Two small circuit boards sit one above the other in a pack carried by an insect. A pair of these supports holds the upper board off the lower one. At 50 packs a year, that is 100 pieces.

- Gap between the boards' facing surfaces: 4.5 mm, both flat.
- One support stands on each side of a microcontroller, on the boards' centreline, the two centred 13.7 mm apart along the board. Each has 3 mm of free length there.
- Insulated wires pass on both sides, no nearer than 3.4 mm to the centreline.
- The upper board and all it carries weigh about 5 g; the pair shares this. Tape round the pack holds the boards together.
- The support touches live circuitry, and must hold to both boards without tools or heat.

The support has to insulate, stick to both boards and weigh almost nothing. Adhesive foam does all three, and laser cutting it from sheet needs no tooling.

The thickness is the gap itself, 4.5 mm. Across the boards I make the bar 6 mm long, which leaves 0.4 mm to the wires on each side. Along the boards it is 2.5 mm wide, inside the 3 mm available. A bar this tall and narrow would tip if it stood alone; the pair, 13.7 mm apart and stuck at both faces, steadies the upper board.

The load is small: 0.005 kg × 9.81 = 0.05 N on 2 × 15 mm² is under 2 kPa. The corners are rounded to 0.5 mm.

The part in build123d (millimetres):

```python
"""Radio pad."""

from build123d import *

PAD_CORNER = 0.5
RADIO_PAD_W = 2.5
RADIO_PAD_L = 6
RADIO_PAD_T = 4.5
length = RADIO_PAD_W
width = RADIO_PAD_L
thickness = RADIO_PAD_T

with BuildPart() as part:
    with BuildSketch():
        RectangleRounded(length, width, PAD_CORNER)
    extrude(amount=thickness)

result = part.part
```
